- Seals the lid of a robot vacuum's dust bin. Sizes in mm, measured inward from the bin's outline at the seam.
- Outline, from the centre of the round rear wall: front at x 52.5, y −68 to 108.5; steps at x 101.5 out to y ±127; rear radius 164.9. A latch pocket cuts in behind x 147.3, y ±20.6.
- Below: the bin's wall, 0 to 2.0, then a lift-out filter frame from 2.2 inward, both level. At the pocket only the frame lies below. A rubber lip on the frame wipes the walls of bin and pocket 3.4 below the rim.
- Above: the lid's wall, 2 thick. Its outer 0.8 rests on the bin; the rest stays 1.1 above the rim. For the air outlet the wall is open down to the rim at x 101.5, y −116 to −76.
- Suction 2,500 Pa inside. The lid is hinged at x 48.8 and two small finger catches at x 92 hold it, so closing force matters.
- Opened daily, dusty, sometimes rinsed.
- The frame must lift out with nothing loose left behind.
- 50,000 a year.

Two leaks meet here: between lid and bin, and between bin and filter frame. One flat ring covers both, except at the latch pocket and the air outlet. It runs from 0.9 to 5.5 mm inside the outline, so it bridges the 0.2 mm joint with 1.1 mm on the bin's wall and 3.3 on the frame. The outer 0.9 mm stays bare, and there the lid finds its hard stop.

The ring is glued to the frame, which offers the wider land, and comes out with it.

Soft polyurethane foam 1.5 mm thick is pressed to 1.1, or 27%. That takes about 15 kPa. The lid's wall touches only a strip 1.1 mm wide, and over a seam of roughly 680 mm, less 40 at the outlet, this adds up to some 11 N. The foam pushes about 57 mm behind the hinge and the catches hold at only 43, so they carry some 14 N between them. Small catches can hold that.

At the latch pocket the ring turns inward and keeps its width of 4.6 mm. The joint between frame and pocket runs outside it there, and at the outlet no wall presses the ring onto the rim. In both places the frame's rubber lip has to close the joint.

It is die-cut in one piece, so there are no butt joints to leak.

The model, in CadQuery:

```python
"""Lid gasket. Lies on the filter frame and the bin's rim, under the lid's edge."""

import cadquery as cq

COVE = 1
R = 165
BIN_R = 164.9
BIN_HALF = 127
BIN_FRONT = 52.5
BIN_SHOULDER = 101.5
BIN_Y = (-68, 108.5)
BAY_CORNER = 3.5
POCKET_X = 147.3
POCKET_HALF = 20.6
LID_GASKET = (0.9, 5.5)
LID_GASKET_T = 1.5

t = LID_GASKET_T


def rect(x0, x1, y0, y1):
    return cq.Workplane("XY").center((x0 + x1) / 2, (y0 + y1) / 2).rect(x1 - x0, y1 - y0).extrude(t)


def bay(grow):
    front, shoulder, left, right = BIN_FRONT - grow, BIN_SHOULDER - grow, BIN_Y[0] - grow, BIN_Y[1] + grow
    points = [(front, left), (shoulder, left), (shoulder, -R), (R + 5, -R), (R + 5, R), (shoulder, R), (shoulder, right), (front, right)]
    body = cq.Workplane("XY").polyline(points).close().extrude(t)
    return body.edges("|Z").edges("<X").fillet(BAY_CORNER + grow) if BAY_CORNER + grow > COVE else body


def bin_body(wall=0):
    disc = cq.Workplane("XY").circle(BIN_R - wall).extrude(t)
    return bay(-wall).intersect(disc).intersect(rect(0, R, -BIN_HALF + wall, BIN_HALF - wall))


def pocket(grow=0):
    return rect(POCKET_X - grow, R + 5, -POCKET_HALF - grow, POCKET_HALF + grow)


outer, inner = LID_GASKET

result = (
    bin_body(outer)
    .cut(pocket(outer - 0.1))
    .cut(bin_body(inner).cut(pocket(inner - 0.1)))
)
```
